- Meters the air that leaves a cylinder's end cushion; set by hand with a key from above.
- Datum: floor of the valve room z = 0, up positive.
- Below the floor: a reamed 2.5 mm seat, which opens into a 4 mm cross drilling between z -1.4 and -5.4. Above: a 7 mm bore from z 2.3 to 8.5 for an O-ring 4.5 x 1.5.
- A fixed sleeve starts at z 10.6, with M4 x 0.5 thread up to z 16.4. Its lower end must stop the needle from coming out after 3 mm of lift.
- The needle's end stays below z 21.1 at any setting.
- Opening: about 0.2 mm² a turn over five turns, fully open at the sixth, and able to shut.
- 25 bar of air; shut with 0.3 N m at most.
- Yearly need: 3,000.

A plain cone would open too fast for hand setting. I use a slender pin, 2.46 mm at its root and 2.2 at its tip over 2.5 mm, inside the 2.5 mm seat. At 0.5 mm a turn its diameter falls 0.052 mm, which opens π/2 x 2.4 x 0.052 = 0.2 mm². After five turns the pin has left the seat. A 45° cone behind it does the shutting.

The 6.9 mm collar carries the O-ring in a 4.6 mm groove, which squeezes the 1.5 mm cord to 1.2. The collar's top is 10.1 mm from the tip, so it meets the sleeve after 3 mm and the air can't blow the needle out.

All of it is round, so it is turned from brass bar. The M4 x 0.5 thread is 6.4 mm long and keeps about 4 mm engaged at both ends of its travel. A 2 mm hexagon socket is broached over a drilled pilot.

The model, in CadQuery:

```python
"""Cushion needle. Its tip is z = 0."""

import math
import cadquery as cq

M4_FINE = (4, 0.5, 3.5, 4.4)
DRILL_POINT = 118
LEAD = 0.3  # chamfer on the collar's lower edge and the thread's end
NEEDLE_L, NEEDLE_STEM_D = 17.6, 3.2
PIN_TIP_D, PIN_ROOT_D, PIN_L = 2.2, 2.46, 2.5  # meters 0.2 mm2 a turn over five turns; the 45 degree cone behind it shuts
SHUT_CONE_L = (NEEDLE_STEM_D - PIN_ROOT_D) / 2
COLLAR_D, COLLAR_FROM, COLLAR_L, COLLAR_LAND = 6.9, 4.7, 5.4, 1  # keeps the needle from blowing out
NEEDLE_GROOVE_D, NEEDLE_GROOVE_W, NEEDLE_NECK_L = 4.6, 2, 1.1
NEEDLE_KEY, NEEDLE_KEY_L, NEEDLE_PILOT_D, NEEDLE_PILOT_L = 2, 2, 2.05, 2.8


def point_length(d):
    return d / 2 / math.tan(math.radians(DRILL_POINT / 2))


def round_shape(*corners):
    """A round shape about Z, from the (diameter, z) corners of its half section."""
    return (
        cq.Workplane("XZ")
        .polyline([(d / 2, z) for d, z in corners])
        .close()
        .revolve(360, (0, 0, 0), (0, 1, 0))
    )


def drilled(d, depth):
    return round_shape((0, 0), (d, 0), (d, -depth), (0, -depth - point_length(d)))


collar_to, groove = COLLAR_FROM + COLLAR_L, COLLAR_FROM + COLLAR_LAND
needle = round_shape(
    (0, 0), (PIN_TIP_D, 0), (PIN_ROOT_D, PIN_L), (NEEDLE_STEM_D, PIN_L + SHUT_CONE_L), (NEEDLE_STEM_D, COLLAR_FROM),
    (COLLAR_D - 2 * LEAD, COLLAR_FROM), (COLLAR_D, COLLAR_FROM + LEAD),
    (COLLAR_D, groove), (NEEDLE_GROOVE_D, groove), (NEEDLE_GROOVE_D, groove + NEEDLE_GROOVE_W), (COLLAR_D, groove + NEEDLE_GROOVE_W),
    (COLLAR_D, collar_to), (NEEDLE_STEM_D, collar_to), (NEEDLE_STEM_D, collar_to + NEEDLE_NECK_L), (M4_FINE[0], collar_to + NEEDLE_NECK_L),
    (M4_FINE[0], NEEDLE_L - LEAD), (M4_FINE[0] - 2 * LEAD, NEEDLE_L), (0, NEEDLE_L),
)
needle = needle.cut(drilled(NEEDLE_PILOT_D, NEEDLE_PILOT_L).translate((0, 0, NEEDLE_L)))
key = (
    cq.Workplane("XY")
    .workplane(offset=NEEDLE_L)
    .polygon(6, NEEDLE_KEY / math.cos(math.pi / 6))
    .extrude(-NEEDLE_KEY_L)
)

result = needle.cut(key)
```
